- Lower face of an aileron, through which its control horn stands out. Two per aircraft, 300 a year, for left and right.
- Datum: the inboard end of the hinge line, x along it, y aft, in mm.
- The aileron is 1,149.5 long with its trailing edge at y 110. Each face slopes 6.7° to the middle plane, and the ends lie 3.8° off square.
- Bonded to a nose spar from y 5.6 to 16, an edge strip from y 86 to 100, and eleven ribs 114 apart.
- The horn is 2 thick. Its foot passes this face at x 453, from y 16 to 50.
- Air pressure 680 Pa; the pushrod loads the horn with up to 156 N.
- Sun and rain.

The face is flat, so it needs no forming tool: I laser-cut it from 0.8 mm ASA sheet and paint it. Nose spar and edge strip hold it 70 mm apart, closer than the ribs' 114 mm, so 680 Pa bends the sheet with about 680 × 10⁻⁶ × 70² / (2 × 0.8²) = 2.6 MPa, well within ASA.

Measured along the slope the blank is 105.1 mm deep, from the front of the nose spar to the trailing edge. Its ends are cut at the aileron's 3.8°. Because it is flat, the same piece turned over serves the other wing.

The horn's slot is 2.2 × 34.6 mm, 0.1 mm free on each side of the horn and about a quarter of a millimetre at each end. That lets the horn go in after the aileron is closed, and leaves a thin glue line. The horn's 156 N goes on into the nose spar and the far skin, so the slot needs no doubler.

The model, in build123d:

```python
"""Aileron slotted skin, drawn flat. x is as in the brief, but y 0 is the trailing edge and y runs along the slope; z 0 is the middle of the sheet, with the aileron's inside at +z."""

import math
from types import SimpleNamespace
from build123d import *

RIM_BOND = 0.08
WING_TOP = ((0, 0), (0, 0.06), (0.17, 0.135), (0.45, 0.11), (0.65, 0.07))
WING_BOTTOM = ((0, 0), (0, -0.024), (0.03, -0.0335), (0.075, -0.0333), (0.2, -0.0288))
RIB = 3
WEB = 4
SPAN, JOINT_X, TIP_ROUND = 5000, 920, 100
ROOT_CHORD, TIP_CHORD, SPAR_AT = 560, 420, 0.3
WING_WALL, SEAM = 0.9, 0.8
TIP_WALL = 0.7  # the part of a wall by which the outside stands beyond the room at a tip
TIP_X = SPAN / 2 - TIP_ROUND
OUTER_RIBS = (1181, 1425, 1720, 2020, 2335)
SURFACE_WALL = 0.8
SURFACE_GAP = 2
NOSE_SPAR = 16
HORN = 2
ROD = 72
STANDARD = SimpleNamespace(name="Standard servo", case=(20, 40, 38.4), shaft=10, holes=(10, 48), lugs=54, grams=73)
ARM_TOP = 6


def tan(degrees):
    return math.tan(math.radians(degrees))


def cos(degrees):
    return math.cos(math.radians(degrees))


def sin(degrees):
    return math.sin(math.radians(degrees))


OUTER = SimpleNamespace(root=(JOINT_X + SEAM, 0, ROOT_CHORD), tip=(TIP_X, SPAR_AT * (ROOT_CHORD - TIP_CHORD), TIP_CHORD), cap=(TIP_ROUND - TIP_WALL * (WING_WALL - RIM_BOND), 80, 90), top=WING_TOP, bottom=WING_BOTTOM, wall=WING_WALL)


def station(panel, x):
    """Leading edge and chord at x."""
    t = (x - panel.root[0]) / (panel.tip[0] - panel.root[0])
    return tuple(a + t * (b - a) for a, b in zip(panel.root[1:], panel.tip[1:]))


def spaced(start, end, count):
    return [start + (end - start) * k / (count - 1) for k in range(count)]


def slope(shape):
    """Of an aerofoil's flat rear face."""
    return abs(shape[-1][1]) / (1 - shape[-1][0])


def control(name, panel, chord, x0, x1, swing, hinges, ribs, servo, servo_at, spar):
    """A control surface from x0 to x1. Its frame has x along the hinge, y aft through the trailing edge and the servo at -z."""
    start, end = (Vector(x, sum(station(panel, x)), 0) for x in (x0, x1))
    along, length = (end - start).normalized(), (end - start).length
    up, down = (math.degrees(math.atan(slope(shape) / along.X)) for shape in (panel.top, panel.bottom))
    aft = Vector(-along.Y, along.X, 0) * cos((up - down) / 2) - Vector(0, 0, sin((up - down) / 2))
    skew, wedge = along.Y / aft.Y, (up + down) / 2
    frame = Plane(start - aft * chord - along * skew * chord, along, along.cross(aft)).location
    lift = servo.case[0] / 2 + 0.2
    bay = Pos(servo_at * length, chord, 0) * Rot(wedge, 0, 0) * Pos(0, servo.shaft - chord * cos(wedge) - math.sqrt(ROD**2 - (chord * sin(wedge) - lift) ** 2), 0)
    nose = 1 + (chord * tan(wedge) - 1.5) * tan(swing + 2)
    return SimpleNamespace(name=name, panel=panel, chord=chord, x0=x0, x1=x1, swing=swing, length=length, skew=skew, wedge=wedge, frame=frame, bay=bay, servo=servo, nose=nose, spar=spar,
                           hinges=[h * length for h in hinges], ribs=spaced(RIB, length - RIB, ribs), horn_x=servo_at * length + ARM_TOP - HORN / 2)


AILERON = control("Aileron", OUTER, 110, OUTER_RIBS[0] + RIB / 2 + SURFACE_GAP, OUTER_RIBS[-1] - RIB / 2 - SURFACE_GAP, 20, (0.05, 0.33, 0.65, 0.95), 11, STANDARD, 0.39, WEB)
surface = AILERON
slotted = True

deep, front, back = (surface.chord - surface.nose) / cos(surface.wedge), surface.skew * surface.nose, surface.skew * surface.chord
with BuildPart() as sheet:
    with BuildSketch():
        Polygon((front, -deep), (front + surface.length, -deep), (back + surface.length, 0), (back, 0), align=None)
        if slotted:
            with Locations((surface.horn_x, (NOSE_SPAR + 17 - surface.chord) / cos(surface.wedge))):
                Rectangle(HORN + 0.2, 34.6, mode=Mode.SUBTRACT)
    extrude(amount=SURFACE_WALL / 2, both=True)

result = sheet.part
```
